The climbing arms of a small robot hang on a 19.96 mm steel cross shaft, driven through a slip clutch by a hollow 30 mm sleeve. We want the shaft's true angle, also after the clutch has slipped, so a ring magnet has to turn with the shaft itself.

Datum: the gearbox's outer face, outward positive. The sleeve ends at -0.2, with the shaft inside it and a circlip round it at -2.5. Both lie in a 42 mm recess, 4 deep. The magnet is 38 × 32 × 4 mm and must start at 4. A sensor board lies on the face, 1.6 thick, with a 40 mm hole; it is fitted after the magnet. The shaft is pushed through last of all, from the side of the hull, so the piece must wait in line for it.

It runs dry inside the hull at 20° a second, without load. Thirty a year.

The piece must grip the shaft but be held by something else until the shaft arrives. I let it ride on the sleeve's end: a 30.1 mm counterbore, 2.5 deep, overlaps the sleeve by 2.3 mm and centres the 20 mm bore on it. With 0.1 mm of play on so short a seat the piece can tip by 2.5° or more, and the shaft can push it off as it comes out of the sleeve: hold it flat against the circlip until its screw is tight. The sleeve can still turn inside it when the clutch slips.

Steel would draw the magnet's field away from the sensors, so it is aluminium, turned in one piece. A 38 mm body reaches up to 4 mm and passes the board's hole with 1 mm all round. Its shoulder sets the magnet's height. Above it a 31.9 mm neck centres the magnet, which is glued on.

The neck runs on to 14.5 mm, beyond the magnet. There an M3 set screw at 11 mm bears on the shaft, and can be reached with board and magnet in place. The 6 mm wall gives it ample thread.

The part in FreeCAD (millimetres):

```python
"""Flipper magnet carrier."""

import FreeCAD as App
import Part
from FreeCAD import Vector

AXLE_D = 20
SHAFT_D = 30
MAGNET, MAGNET_Z = (32, 38, 4), 4  # above the Hall sensors, where its field along the shaft is strongest
MAGNET_STOP = -2.5
FLIPPER_MAGNET_SCREW_Z = 11

(bore, d, _), end = MAGNET, FLIPPER_MAGNET_SCREW_Z + 3.5
edge = 0.3  # chamfer of the outer corners

# it rides on the clutch sleeve's end, and is screwed to the cross shaft once that is in
flange_r = d / 2
neck_r = (bore - 0.1) / 2
shaft_r = (SHAFT_D + 0.1) / 2
axle_r = AXLE_D / 2
profile = [
    (flange_r - edge, MAGNET_STOP),
    (flange_r, MAGNET_STOP + edge),
    (flange_r, MAGNET_Z - edge),
    (flange_r - edge, MAGNET_Z),
    (neck_r, MAGNET_Z),
    (neck_r, end - edge),
    (neck_r - edge, end),
    (axle_r + edge, end),
    (axle_r, end - edge),
    (axle_r, edge),
    (axle_r + edge, 0),
    (shaft_r, 0),
    (shaft_r, MAGNET_STOP + edge),
    (shaft_r + edge, MAGNET_STOP),
]
points = [Vector(r, 0, z) for r, z in profile]
face = Part.Face(Part.makePolygon(points + points[:1]))
piece = face.revolve(Vector(0, 0, 0), Vector(0, 0, 1), 360)

# tapped hole, M3, through the wall
thread, depth = 3, 6.5
hole = Part.makeCylinder(thread / 2, depth, Vector(0, bore / 2, FLIPPER_MAGNET_SCREW_Z), Vector(0, -1, 0))

result = piece.cut(hole)
Part.show(result)
```
